A vacuum oven stands on a castered pump cabinet, whose top and sides this part forms. x runs from the left, y from the front, z down.

- Outside 710 wide, 509 deep, 584 high; a floor 707 wide closes the foot.
- The oven above weighs 110 kg loaded. M8 bolts hold it at x 110 and 675, y 186 and 366.
- Two steel channels, 60 × 25 × 1.9 and 700 long, are welded across under the top at y 186 and 366. They carry the oven's weight to the sides, which the top sheet alone could not do without sagging; the M8 bolts pass through them.
- A 13 mm socket, 22 in outside diameter, must reach the oven's M8 foot bolts at x 257 and 607, same y; the channels have 24 holes there too.
- Openings in the top: 34 at (95, 94), 16.3 at (60, 441), 20 at (110, 466); M5 earth stud at (160, 466).
- Two door hinge leaves, 15 × 3, enter at the front, x 685.5 to 700.5, upper faces at z 94 and 514.
- The lock's tongue reaches behind the left front edge, to x 14.
- The back screws on with M4, 8.5 from the edges: z 60, 292 and 524 each side, and top middle.
- 600 a year.

The shell closes the cabinet on three sides and carries a 110 kg oven, so it is one sheet of 1.52 mm DC01, laser-cut, folded and powder coated after welding. With top and sides in one piece, the two long upper edges are bends, with no seam to weld and grind.

The weight hardly loads the sides, even where the four channel ends bring it in: 1100 N ÷ (4 × 60 × 1.52) = 3 MPa. What they need is stiff free edges, so lips are turned in at front and rear, mitred where they meet at the top corners.

The front lip is 25 wide. The lock's tongue ends at x 14 and so overlaps it by 11. Two notches, 3.4 high and open to the lip's inner edge, let the hinge leaves through and leave 9.3 of lip outside them. The rear lip is 15 wide, enough for seven 5.4 holes for M4 clinch nuts, 8.5 from the outer faces.

The holes round the oven's foot bolts are 24, which clears the socket by 1 all round.

CAD program (build123d, mm):

```python
"""Cabinet shell. The origin is the middle of its top face; y runs to the rear and z up.
The constants give places on the whole oven: x from the left, y from 24 in front of the shell, z up from the ground, 684 below the shell's top."""

from build123d import *

T_CASE = 1.21
T_CABINET = 1.52
T_PLATE = 3.04
CORNER_GAP = 0.25
CLEAR = {3: 3.4, 4: 4.5, 5: 5.5, 6: 6.6, 8: 9, 12: 13}
CLINCH_HOLE = {4: 5.4, 6: 8.7}
WIDTH = 710
DEPTH = 510
CASTOR_HEIGHT = 100
CABINET_HEIGHT = 584
CABINET_FRONT = 24
MIDDLE = WIDTH / 2
REAR = CABINET_FRONT + DEPTH - T_CASE
DECK = CASTOR_HEIGHT + CABINET_HEIGHT
CABINET_DEPTH = REAR - CABINET_FRONT
CABINET_Y = (REAR + CABINET_FRONT) / 2
DOOR_WIDTH = 556
AXIS_X = WIDTH - DOOR_WIDTH / 2
FRONT_LIP, REAR_LIP = 25, 15
LIP_SCREW = 8.5  # from the outer face to the screws in a lip
BACK_SCREW_INSET = 60
LEAF_ZS = (170, 590)
LEAF_X = 693
LEAF_WIDTH = 15
JOIN_XS = (110, 675)  # bolts between oven and cabinet
HOSE_HOLE = 34
CABLE_HOLE = 20
GLAND_HOLE = 16.3
PUMP_CABLE_AT = (60, 465)  # x, y
BOND_HOLE_AT = (110, 490)
CABINET_BOND_AT = (160, 490)
RIB_WIDTH = 30
HOOP_YS = (175, 355)
FOOT_X = 175
FOOT_BOLT = 20
SOCKET_HOLE = 24
BEAM_YS = [y + RIB_WIDTH / 2 + FOOT_BOLT for y in HOOP_YS]
FEET = [(AXIS_X + side * FOOT_X, y) for y in BEAM_YS for side in (-1, 1)]
JOINS = [(x, y) for y in BEAM_YS for x in JOIN_XS]
PANEL_Y = 70
VALVE_X = 95
BALL_DEPTH = 48
VALVE_Y = PANEL_Y + BALL_DEPTH
CUT = Mode.SUBTRACT


def block(x0, x1, y0, y1, z0, z1, mode=Mode.ADD):
    with Locations(((x0 + x1) / 2, (y0 + y1) / 2, (z0 + z1) / 2)):
        Box(abs(x1 - x0), abs(y1 - y0), abs(z1 - z0), mode=mode)


def boss(diameter, start, end, at=((0, 0),), plane=Plane.XY, mode=Mode.ADD):
    with BuildSketch(plane.offset(start)) as outline:
        with Locations(*at):
            Circle(diameter / 2)
    extrude(outline.sketch, end - start, dir=plane.z_dir, mode=mode)


def holes(diameter, start, end, at=((0, 0),), plane=Plane.XY):
    boss(diameter, start, end, at, plane, CUT)


def prism(points, start, end, plane=Plane.XY, mode=Mode.ADD, radius=0):
    with BuildSketch(plane.offset(start)) as outline:
        Polygon(*points, align=None)
        if radius:
            fillet(outline.vertices(), radius)
    extrude(outline.sketch, end - start, dir=plane.z_dir, mode=mode)


def flange(start, end, out, up, height, t, radius=None, ears=(0, 0), mitres=(False, False)):
    """A square fold. start and end lie on its outside corner; the sheet arrives along out and leaves along up.
    ears lengthen the flat past the bend to close a corner; mitres cut it back at 45 degrees."""
    start, end, out, up = Vector(start), Vector(end), Vector(out), Vector(up)
    outer, along, length = (radius or t) + t, (end - start).normalized(), (end - start).length
    with BuildSketch(Plane(start + (up - out) * outer, out, up.cross(out))) as bend:
        Circle(outer)
        Circle(outer - t, mode=CUT)
        Rectangle(2 * outer, 2 * outer, align=Align.MIN, mode=Mode.INTERSECT)
    extrude(bend.sketch, length, dir=along)
    flat, face = height - outer, Plane(start + up * outer, along, along.cross(up))
    outline = [(-ears[0], 0), (length + ears[1], 0), (length + ears[1] - flat * mitres[1], flat), (flat * mitres[0] - ears[0], flat)]
    prism(outline, 0, -t * face.z_dir.dot(out), face)


def hood(depth, height, t, front_lip):
    """Top and both sides in one sheet, the top face on z = 0, with mitred lips turned in."""
    outer = 2 * t
    y0, y1 = -depth / 2 + outer * bool(front_lip), depth / 2 - outer
    block(-MIDDLE + outer, MIDDLE - outer, y0, y1, -t, 0)
    for side in (-1, 1):
        flange((side * MIDDLE, y0), (side * MIDDLE, y1), (side, 0, 0), (0, 0, -1), height, t)
    for way, lip in ((-1, front_lip), (1, REAR_LIP)):
        y, inset = way * depth / 2, outer + CORNER_GAP
        if lip:
            flange((inset - MIDDLE, y), (MIDDLE - inset, y), (0, way, 0), (0, 0, -1), lip, t, mitres=(True, True))
            for side in (-1, 1):
                flange((side * MIDDLE, y, -inset), (side * MIDDLE, y, -height), (0, way, 0), (-side, 0, 0), lip, t, mitres=(True, False))


def back_screws(height):
    """Screws of a back cover, from its middle: three down each side, one at the top, one at the foot."""
    edge = height / 2 - LIP_SCREW
    return [(side * (MIDDLE - LIP_SCREW), z) for side in (-1, 1) for z in (BACK_SCREW_INSET - height / 2, 0, height / 2 - BACK_SCREW_INSET)] + [(0, edge), (0, -edge)]


def deck_holes(middle_y, start, end, join_hole, foot_hole):
    """The holes that the oven's floor and the cabinet's top share."""
    for diameter, places in ((join_hole, JOINS), (foot_hole, FEET), (HOSE_HOLE, [(VALVE_X, VALVE_Y)]), (GLAND_HOLE, [PUMP_CABLE_AT]), (CABLE_HOLE, [BOND_HOLE_AT])):
        holes(diameter, start, end, [(x - MIDDLE, y - middle_y) for x, y in places])


t, front = T_CABINET, -CABINET_DEPTH / 2
with BuildPart() as shell:
    hood(CABINET_DEPTH, CABINET_HEIGHT, t, FRONT_LIP)
    deck_holes(CABINET_Y, -t, 0, CLEAR[8], SOCKET_HOLE)
    holes(5, -t, 0, [(CABINET_BOND_AT[0] - MIDDLE, CABINET_BOND_AT[1] - CABINET_Y)])
    holes(CLINCH_HOLE[4], front, front + t, [(x, z - CABINET_HEIGHT / 2) for x, z in back_screws(CABINET_HEIGHT)[:-1]], Plane.XZ)
    for z in LEAF_ZS:  # notches for the hinge leaves
        block(MIDDLE - FRONT_LIP, LEAF_X + LEAF_WIDTH / 2 + 0.2 - MIDDLE, front, front + t, z - DECK + 0.2, z - DECK - T_PLATE - 0.2, CUT)

result = shell.part
```
